Electricians write the circuit's name on a small white plate on the contactor's front. It has to snap in, stay put in a vibrating cabinet, and come out again with a screwdriver's tip for relabelling.

It sits in a pocket of the cover, 17 x 8 mm and 1.4 deep, which has a pry notch at one end, 6 wide, reaching 1 mm beyond the pocket and just as deep. Measured from the pocket's centre, four openings go through its floor at 5 left and right, each 2.4 wide and reaching from 2.4 to 4.0 above or below. Behind each, a wall continues the opening's outer face, 4.0 from the centreline, and ends 7.45 behind the cover's face. There is free room to 12 mm behind that face. The plate carries no load but the push of a thumb.

The plate must come out as well as go in, so its four clips have barbs that slope both ways. It is moulded in unfilled white PA6 V0, which bends further than a glass-filled grade.

The face is 16.8 x 7.8 mm, 0.1 mm clear of the pocket all round. It is 1.6 mm thick and so stands 0.2 mm proud. With square ends it couldn't be prised out: they would stand on the pocket's floor, the notch goes no deeper, and a screwdriver's tip would find no edge to get under. So the rear edge of both ends has a bevel of 1 x 1 mm, which leaves 0.6 mm of each end upright and lets the plate go in either way round.

Each clip is 2 mm wide, 0.9 thick at its root and 0.6 at its end. The barb's crest lies 8 mm behind the cover's face, just past the catch wall, and 0.4 mm beyond the wall's inner face. Bending that far over 6.6 mm strains the root by 1.5 x 0.9 x 0.4 / 6.6² = 1.2 %, which unfilled nylon takes repeatedly. The barb's front slope rests on the wall's end and draws the plate into its pocket.

The part in OpenSCAD (millimetres):

```openscad
// Marker.

$fn = 96;

FIT = 0.1;
SIDES = [1, -1];
MARKER_W = 17;
MARKER_H = 8;
MARKER_Y = 1.4;
CLIP_X = 5;
CLIP_Y = 8;
CLIP_W = 2;
CLIP_T = 0.8;
CLIP_BARB = 0.5;

CORNER_R = 0.3;
ROOT = 0.5;  // how far the clips reach into the plate
BEVEL = 1;

edge = MARKER_H / 2 - FIT;

module plate() {
    end = MARKER_W / 2 - FIT;
    difference() {
        translate([0, MARKER_Y, 0])
            rotate([90, 0, 0])
                linear_extrude(MARKER_Y + 0.2)
                    offset(r = CORNER_R)
                        square([MARKER_W - 2 * FIT - 2 * CORNER_R, 2 * edge - 2 * CORNER_R], center = true);
        // Both ends are bevelled at the rear, so that a screwdriver's tip gets under them from the pry notch
        for (s = SIDES)
            linear_extrude(MARKER_H, center = true)
                polygon([
                    [s * (end - BEVEL - 1), MARKER_Y + 1],
                    [s * (end + 1), MARKER_Y - BEVEL - 1],
                    [s * (end + 1), MARKER_Y + 1]
                ]);
    }
}

module clip() {
    rotate([90, 0, 90])
        linear_extrude(CLIP_W, center = true)
            polygon([
                [MARKER_Y, edge],
                [MARKER_Y - ROOT, edge - 2 * FIT],
                [MARKER_Y - ROOT, edge - CLIP_T],
                [MARKER_Y, edge - CLIP_T - FIT],
                [CLIP_Y + 3 * CLIP_BARB, edge - CLIP_T + FIT],
                [CLIP_Y + 3 * CLIP_BARB, edge - FIT],
                [CLIP_Y, edge + CLIP_BARB],
                [CLIP_Y - 0.7, edge + FIT / 2]
            ]);
}

union() {
    plate();
    // Four spring clips; their barbs slope both ways, so that the marker can be prised out
    for (s = SIDES)
        translate([s * CLIP_X, 0, 0]) {
            clip();
            mirror([0, 0, 1]) clip();
        }
}
```
